Between a small bike's seat post and its plastic saddle shell we need a support, 30,000 a year. Datum: the point where the post's axis meets the shell's flat underside.

Below is a steel tube, 26.9 mm across, leaning back 17° from vertical going up; its end is cut to fit your part's level underside. Above, the shell has four screw bosses for 4.2 mm tapping screws, 19 mm to each side, 11 and 39 mm behind the datum. A cross rib 1.8 mm thick, 15 mm ahead, carries the saddle's nose and has to stand on your part. The shell hides it all: you have 36 mm of width at 17 mm ahead and 56 mm from 6 mm behind.

A child of 25 kg may sit right at the back, 77 mm behind the datum. Aim for 1.5 against yield. Damp gets in.

The job is to carry a load from four screws and one rib into a tube, all on one level, and a flat blank does that. It is S235 plate, 4 mm thick, welded to the tube and painted.

It runs from 17 mm ahead, just past the nose rib, to 46 mm behind, past the rear screws. The front is 26 mm wide to fit the narrow part of the shell; from 6 mm behind it is 52 mm wide to take the screws, with rounded corners. The four holes are 4.5 mm, clearance for the 4.2 mm screws.

Thickness comes from the child at the back. The weakest section runs through the front pair of holes, where 43 mm of width is left: 250 N x 66 mm = 16.5 N·m, over 115 mm³, gives 144 MPa, a margin of 1.6. Stress is higher locally at the toe of the tube's weld, so that spot needs a load test.

The model, in CadQuery:

```python
"""Saddle plate.

The origin is on the plate's underside, 4 mm straight below the brief's datum; y runs to the rear, z up.
"""

import cadquery as cq

PLATE_T, PLATE_OUTLINE = 4, [(13, -17, 6), (26, 6, 10), (26, 46, 7)]
SADDLE_SCREWS = [(x, y) for y in (11, 39) for x in (-19, 19)]
PLATE_HOLE_D = 4.5


def plate_outline():
    return PLATE_OUTLINE + [(-x, y, r) for x, y, r in PLATE_OUTLINE[::-1]]


plate = (
    cq.Workplane("XY")
    .polyline([(x, y) for x, y, r in plate_outline()])
    .close()
    .extrude(PLATE_T)
)
for x, y, r in plate_outline():
    corner = cq.selectors.NearestToPointSelector((x, y, PLATE_T / 2))
    plate = plate.edges(corner).fillet(r)

plate = (
    plate.faces(">Z")
    .workplane(origin=(0, 0, 0))
    .pushPoints(SADDLE_SCREWS)
    .hole(PLATE_HOLE_D)
)

result = plate
```
